On the chest of a waiter figure, a V-shaped white cover needs a round raised badge as its centrepiece. It is decoration only, but it will be touched and wiped.

The badge sits on the centreline, its centre 1092 mm above the floor. There the cover's surface lies about 123 mm ahead of the spine and leans back by roughly 10 degrees. The surface is curved: 23 mm lower it is about 126 mm ahead, 23 mm higher about 118 mm. The finished surface is available as data. The V's edges stay about 45 mm from the badge's centre.

It should stand out enough to cast a shadow, with no gap under its rim where dirt could collect. One per figure, 150 a year.

What makes this disc awkward is its back, which has to follow a curved cover all round the rim. Printed in PA12 powder, the back can be cut straight from the cover's surface data, moved out by 0.1 mm for adhesive.

The badge is 46 mm across, half the free width between the V's edges. Its face tilts up by 9 degrees, close to the lean of the cover, so the rim has nearly the same height all round. It stands about 8 to 9.5 mm proud, enough for a clear shadow.

A 3 mm radius round the front edge lets a cloth slide over. Paint in the cover's white hides the grainy print.

CAD program (FreeCAD, mm):

```python
"""Chest boss, in its place on the figure: z = 0 is the floor, y = 0 the spine, and -y is ahead.

TORSO describes the chest under the cover. The cover's surface lies 3.1 mm outside it: 0.1 of adhesive and a 3 mm wall.
"""

import math
import FreeCAD as App
import Part
from FreeCAD import Vector

SHELL, DRAFT = 3, 3  # wall and draft of the formed shells
GLUE = 0.1
TORSO = [(660, 121, 111, 5.5, 110, 96, 4.8), (700, 123, 113, 5.3, 90, 97, 4.6), (780, 132, 121, 4.8, 38, 102, 4.2),
         (870, 144, 127, 4.6, 36, 112, 4.0), (960, 153, 129, 4.4, 40, 120, 4.0), (1030, 158, 127, 4.0, 68, 124, 4.0),
         (1080, 166, 122, 3.4, 110, 125, 4.0), (1122, 192, 113, 2.6, 170, 124, 4.0), (1160, 215, 101, 2.2, 220, 119, 4.0),
         (1182, 213, 91, 2.2, 220, 110, 3.8), (1198, 180, 78, 2.2, 220, 92, 3.2), (1206, 110, 62, 2.1, 220, 68, 2.4),
         (1211, 60, 48, 2.0, 220, 51, 2.0), (1223, 44, 43, 2.0, 220, 43, 2.0), (1246, 43, 42, 2.0, 220, 42, 2.0)]
FACET_FALL, FACET_BLEND = 0.3, 4
BOSS_Z, BOSS_D, BOSS_Y, BOSS_TILT = 1092, 46, -131, 9
LEAN = math.tan(math.radians(DRAFT))


def running(steps):
    """Running totals of the steps, from 0."""
    run = [0]
    for step in steps:
        run.append(run[-1] + step)
    return run


def last_before(run, s):
    """Index of the last running total that is not past s."""
    return max(i for i, r in enumerate(run) if r <= s)


def evened(rows, count):
    """Rows at even steps, on curves that pass through the given ones and never overshoot them."""
    steps = [math.hypot(b[0] - a[0], b[1] - a[1]) for a, b in zip(rows, rows[1:])]
    rates = [[(v - u) / h for u, v in zip(a, b)] for a, b, h in zip(rows, rows[1:], steps)]
    slopes = [rates[0], *([2 * p * q / (p + q) if p * q > 0 else 0 for p, q in zip(a, b)] for a, b in zip(rates, rates[1:])), rates[-1]]
    run, out = running(steps), []
    for i in range(count):
        s = i * run[-1] / (count - 1)
        k = min(last_before(run, s), len(steps) - 1)
        t, h = (s - run[k]) / steps[k], steps[k]
        out.append([(1 + 2 * t) * (1 - t) ** 2 * a + t * (1 - t) ** 2 * h * p + t * t * (3 - 2 * t) * b + t * t * (t - 1) * h * q
                    for a, b, p, q in zip(rows[k], rows[k + 1], slopes[k], slopes[k + 1])])
    return out


def torso_section(z, half, depth, fullness, facet, side, count=16):
    """Points round one half of the torso (side -1: the chest), from past the seam on its left to past the seam on its right."""
    fine = []
    drop = LEAN * math.sin(math.pi / 2 * max(min((z - 1080) / 100, (TORSO[-1][0] - z) / 34, 1), 0)) ** 2  # draft on top of the shoulders
    for k in range(201):
        turn = k * math.pi / 400
        y = depth * math.sin(turn) ** (2 / fullness)
        x = (half - LEAN * y) * abs(math.cos(turn)) ** (2 / fullness)
        fall = FACET_FALL * (x - facet + math.hypot(x - facet, FACET_BLEND)) / 2 / half if side < 0 else 0
        fine.append(Vector(x, side * y * (1 - fall), z - drop * y))
    run = running([(b - a).Length for a, b in zip(fine, fine[1:])])
    step = run[-1] / count
    left = [Vector(half + LEAN * past, -side * past, z + drop * past) for past in (2 * step, step)]
    for k in range(count):
        s = run[-1] * k / count
        i = last_before(run, s)
        left.append(fine[i] + (fine[i + 1] - fine[i]) * ((s - run[i]) / (run[i + 1] - run[i])))
    return [*left, Vector(0, fine[-1].y, fine[-1].z), *(Vector(-p.x, p.y, p.z) for p in left[::-1])]


def torso_body(side, grow):
    """One half of the torso, solid, with its skin moved out by grow; it runs on past seam, waist and collar."""
    grid = [torso_section(r[0], r[1], *(r[2:4] if side < 0 else r[5:7]), r[4], side) for r in evened(TORSO, 46)]
    wires = []
    for i, row in enumerate(grid):
        below, above, points = grid[max(i - 1, 0)], grid[min(i + 1, len(grid) - 1)], []
        for k, p in enumerate(row):
            out = (row[min(k + 1, len(row) - 1)] - row[max(k - 1, 0)]).cross(above[k] - below[k]).normalize() * side
            points.append(p + (out if 0 < i < len(grid) - 1 else Vector(out.x, out.y, 0)) * grow)
        skin = Part.BSplineCurve()
        skin.interpolate(Points=points, Parameters=[float(k) for k in range(len(points))])
        wires.append(Part.Wire([skin.toShape(), Part.LineSegment(points[-1], points[0]).toShape()]))
    return Part.makeLoft(wires, True, False, False, 8)


boss = Part.makeCylinder(BOSS_D / 2, 14, Vector(0, 0, -14))
boss = boss.makeFillet(3, [e for e in boss.Edges if abs(e.CenterOfMass.z) < 0.01])
place = App.Placement(Vector(0, BOSS_Y, BOSS_Z), App.Rotation(Vector(1, 0, 0), 90 - BOSS_TILT))
boss = boss.transformed(place.toMatrix())

result = boss.cut(torso_body(-1, 2 * GLUE + SHELL))
Part.show(result)
```
